- Guides two spare iron yokes in a steel channel under a bearing heater past the door's lug at its left end, and stops them at the right.
- Datum: the channel's floor, the inside of its front wall and its left end.
- The rear wall is 85 mm from the front one; 34.5 mm is free above the floor.
- The door lug stands 0.4 to 2.9 mm from the left end and reaches 17 mm from the front wall.
- The yokes are 245 mm long and end 247 mm from the left. The 20 mm square one lies 19.5 to 39.5 mm from the front wall, the 30 mm one 47.5 to 77.5 mm.
- A finger pushes them out through a floor opening, 214.5 to 266.5 mm from the left and 22.5 to 74.5 mm from the front wall.
- Stood on its right end, the heater puts both yokes, 23 N, on this part.
- 500 a year.

Without a guide, a yoke could slip sideways behind the door lug and jam there. One L-shaped strip does both jobs: its long leg guides and its short leg stops. It is laser cut from 2.5 mm DC01 with a single fold, then welded into the channel and coated with it.

The long leg begins right behind the lug. Its face is 17.6 mm from the front wall, 0.6 mm beyond the lug's end, so the yokes pass the lug without touching. At 24 mm high it covers the whole side of the small yoke.

The short leg reaches the rear wall and leaves the yokes 1 mm of play. It crosses the finger opening, so its lower 12 mm is cut away over 59.4 mm and a finger can pass beneath to push. The remaining bar, 12 mm high, still meets both yokes. With 23 N in the middle of its 59.4 mm span, it sees 23 × 59.4/4 / 12.5 = 27 MPa.

The model, in build123d:

```python
"""Store guide.

z counts from the channel's floor. x counts to the right from the middle of the channel, 136.5 mm from its left end,
and y to the rear from the heater's front, 80.5 mm before the inside of the channel's front wall.
"""

from build123d import *

TRAY_T = 2.5  # tray, ribs, lugs and yoke store
SHEET = 1.5  # hood and towers
BEND_R = 1.5
SEAM = 0.6  # from door to channel, and from the lug's end to the guide's face, before coating
RELIEF = 3  # corner radius of the cut under the end stop
TRAY_R = BEND_R + TRAY_T
RIVET_NUT_HEAD_T = TRAY_T - SHEET  # head of the door lug's rivet nut, between door and lug
STORE_Y = 78
STORE_W = 90
STORE_L = 273
DOOR_X = -STORE_L / 2 - SEAM  # inner face of the door
DOOR_LUG_L = 17
STOWED_X, STOWED_PLAY = -12, 1  # the spare yokes lie close behind the door
GUIDE_X = DOOR_X + RIVET_NUT_HEAD_T + TRAY_T  # the guide begins at the door lug and keeps the yokes from getting behind it
GUIDE_Y, GUIDE_H = STORE_Y + TRAY_T + DOOR_LUG_L + SEAM, 24
FINGER_H = 12
POLE_X = 100
POLE_W = 45
CORE_L = 2 * POLE_X + POLE_W


def folded(plane, corners, t, r=BEND_R):
    """Section of bent sheet. The corners lie on its outer face and turn left."""
    outer = [Vector(c) for c in corners]
    normals = [Vector(0, 0, 1).cross(b - a).normalized() for a, b in zip(outer, outer[1:])]
    inner = [p + (m + n) * (t / (1 + m.dot(n))) for p, m, n in zip(outer, normals[:1] + normals, normals + normals[-1:])]
    with BuildSketch(plane) as section:
        Polygon(*outer, *inner[::-1], align=None)
        for points, radius in ((inner, r), (outer, r + t)):
            for p in points[1:-1]:
                fillet(section.vertices().sort_by_distance(p)[0], radius)
    return section.sketch


front, end = GUIDE_Y - TRAY_T, STOWED_X + CORE_L / 2 + STOWED_PLAY + TRAY_T
with BuildPart() as guide:
    extrude(folded(Plane.XY, [(GUIDE_X, front), (end, front), (end, STORE_Y + STORE_W - TRAY_T)], TRAY_T), amount=GUIDE_H)
    with BuildSketch(Plane.YZ.offset(end)):  # the end stop bridges the finger slot
        with Locations((GUIDE_Y + 2 * TRAY_R, 0)):
            RectangleRounded(STORE_W, 2 * FINGER_H, RELIEF, align=(Align.MIN, Align.CENTER))
    extrude(amount=-TRAY_T, mode=Mode.SUBTRACT)

result = guide.part
```
